Design the part that ends the upward travel of a piston in an air mount, four of which float a heavy lab table. It also clamps a ring that holds the diaphragm's bead. The datum is that ring's underside; the figures are for the piston at its lowest.
- Ring: flat underside, 24.25 to 40 mm in diameter, to be pressed up until it stops on metal.
- Piston stem: M24 x 1.5 from above the datum to 11 mm below it, the last 1 mm chamfered; 19 mm in diameter further down.
- Fixed deck ring: 47 mm bore, flat underside 4 mm above the datum, 57 mm across. The piston must stop against it after rising 12 mm.
- One fixed jet, 22 mm off the axis, reaches up to 13 mm below the datum. The chamber is 58 mm in bore.
- If the mount is overfilled at 6.9 bar, the stop takes 0.69 MPa x 1,735 mm² = 1,200 N.
- It works in dry air or nitrogen at 10 to 40 °C, and we need 600 a year.

One turned piece does both jobs: a threaded sleeve presses the ring up, and a flange at its lower end stops the piston.

The deck ring's face is 4 mm above the datum and the travel is 12 mm, so the flange's upper face lies 8 mm below the datum. With a 3 mm flange the part is 11 mm long and stays 2 mm above the jet.

The sleeve is 40 mm in diameter, which leaves 3.5 mm all round in the deck ring's bore. The flange is 52 mm, so it overlaps that bore by 2.5 mm and keeps 3 mm from the chamber wall. The stop load acts about 4.75 mm outside the sleeve: 1,200 x 4.75 / (π x 40) = 45 N·mm per mm, or 6 x 45 / 3² = 30 MPa. That is little for 6061-T6.

The M24 x 1.5 thread runs the full length. Two blind 4 mm holes in the lower face take a pin spanner. The part is tumbled.

The model, in OpenSCAD:

```openscad
// Skirt.

$fn = 96;

STROKE = 12;
FLOAT = 6;
CHAMBER_FLANGE = 9;
DECK_T = 3;
SPIGOT_H = 3;
BED_H = 2;
PISTON_D = 40;
STEM_THREAD = 24;
LIMIT_D = 52;
LIMIT_T = 3;
BEAD_RING_T = 4;
SPANNER_D = 4;
SPANNER_H = 4;
SPANNER_PCD = 32;
POINT = tan(31);  // a drill's point is this much of its radius long
RING_Z = CHAMBER_FLANGE + DECK_T;
LIP_Z = RING_Z + BED_H;
PISTON_Z = LIP_Z - FLOAT;
SKIRT_Z = PISTON_Z - BED_H - BEAD_RING_T;
SKIRT_L = SKIRT_Z - (CHAMBER_FLANGE - SPIGOT_H - STROKE) + LIMIT_T;
eps = 0.01;

// A cylinder on the z axis, between two heights.
module boss(d, z0, z1) {
    translate([0, 0, min(z0, z1)])
        cylinder(d = d, h = abs(z1 - z0));
}

// A blind hole with its point, down from the origin.
module drilled(d, depth) {
    rotate_extrude()
        polygon([
            [0, eps],
            [0, -depth - d / 2 * POINT],
            [d / 2, -depth],
            [d / 2, eps]
        ]);
}

difference() {
    union() {
        boss(PISTON_D, 0, -SKIRT_L);
        boss(LIMIT_D, LIMIT_T - SKIRT_L, -SKIRT_L);
    }
    boss(STEM_THREAD, eps, -SKIRT_L - eps);
    for (a = [0, 180])
        rotate([0, 0, a])
            translate([SPANNER_PCD / 2, 0, -SKIRT_L])
                rotate([180, 0, 0])
                    drilled(SPANNER_D, SPANNER_H);
}
```
